- A blue light window in the left flank of a drone's nose, so that the pilot can tell which way it points.
- Datum: the window's front corner on the wall's outer face; x aft along the wall, y up, z outward.
- Window outline: (0, 0), (1.2, 2), an arc through (13, 4.6) to (26.2, 5.6), then (27.4, 4.6), (27.6, 0), (26, -1.4), and an arc through (13, -2.6) to (1.4, -1.3). The opening is 0.12 mm larger all round.
- The wall is about 1.2 mm thick and bows outward: its outer face lies at z 0.1 to 0.2 at the window's ends and at about z 0.6 in the middle. It is split at y 0: the lower shell is fitted first, and the upper one closes over the lens.
- Two blue LEDs sit on a board whose front is at z -5.6.
- It must not fall out when knocked from outside.
- Daylight, 0 to 40 °C; 50,000 a year.

Light must pass while knocks must not, which points to tinted polycarbonate: clear, tough and easily moulded to this outline.

The body fills the window with 0.12 mm of play. Its outer face is a shallow arc, at about z 0.4 at the ends and z 1.4 in the middle. That is 0.2 to 0.3 mm proud of the bowed wall at the ends and about 0.8 mm in the middle, so the lens reads as a raised lamp and catches light from ahead and behind.

A 1 mm flange behind the wall stands 0.7 mm past the upper edge, so the lens cannot drop out through its window. Against a push from outside only the glue holds it, which is to be tested. The flange runs from 1.2 mm below the split upward; the lower edge has none, and the lens drops into the lower shell from above.

The back is hollowed over 17 x 3.4 mm. That leaves 1.4 to 1.9 mm of plastic in front of the LEDs in place of a thick block that would sink as it cools.

The model, in CadQuery:

```python
"""Left lens."""

import math
import cadquery as cq

LENS_TOP = [(0, 0), (1.2, 2), (13, 4.6), (26.2, 5.6), (27.4, 4.6), (27.6, 0)]
LENS_BOTTOM = [(27.6, 0), (26, -1.4), (13, -2.6), (1.4, -1.3), (0, 0)]


def lean(height, degrees):
    return abs(height) * math.tan(math.radians(degrees))


def inset(points, by):
    """The outline with each side moved inward."""
    points = [cq.Vector(*p) for p in points]
    way = math.copysign(1, sum(a.cross(b).z for a, b in zip(points, points[1:] + points[:1])))
    moved = []
    for a, b, c in zip(points[-1:] + points[:-1], points, points[1:] + points[:1]):
        m, n = (cq.Vector(0, 0, way).cross(side.normalized()) for side in (b - a, c - b))
        moved.append((b + (m + n) * (by / (1 + m.dot(n)))).toTuple()[:2])
    return moved


def rounded_pad(width, length, radius, at, z0, z1, draft):
    rings = []
    for z, less in ((z0, 0), (z1, lean(z1 - z0, draft))):
        ring = cq.Sketch().rect(width - 2 * less, length - 2 * less).vertices().fillet(radius - less)
        rings.append(ring.reset().moved(cq.Location((at[0], at[1], z))))
    return cq.Workplane("XY").placeSketch(*rings).loft(ruled=True)


def lens_body(z0, z1, grow=0.0):
    """The lens's outline, from z0 to z1 across the wall."""
    p = inset(LENS_TOP + LENS_BOTTOM[1:-1], -grow)
    return (
        cq.Workplane("XY", origin=(0, 0, z0))
        .moveTo(*p[0])
        .lineTo(*p[1])
        .threePointArc(p[2], p[3])
        .lineTo(*p[4])
        .lineTo(*p[5])
        .lineTo(*p[6])
        .threePointArc(p[7], p[8])
        .close()
        .extrude(z1 - z0)
    )


def make_left_lens():
    length = LENS_TOP[-1][0]
    front = (
        cq.Workplane("XZ")
        .moveTo(-1, 0.2)
        .threePointArc((length / 2, 1.4), (length + 1, 0.2))
        .lineTo(length + 1, -4)
        .lineTo(-1, -4)
        .close()
        .extrude(10, both=True)
    )
    flange = lens_body(-2.2, -1.2, 0.7).intersect(
        cq.Workplane("XY").box(length - 4, 20, 5, centered=False).translate((2, -1.2, -4))
    )
    return (
        lens_body(-1.2, 3)
        .intersect(front)
        .union(flange)  # flange behind the wall
        .cut(rounded_pad(17, 3.4, 1.2, (15, 1.5), -2.3, -0.5, 5))  # hollow back
    )


result = make_left_lens()
```
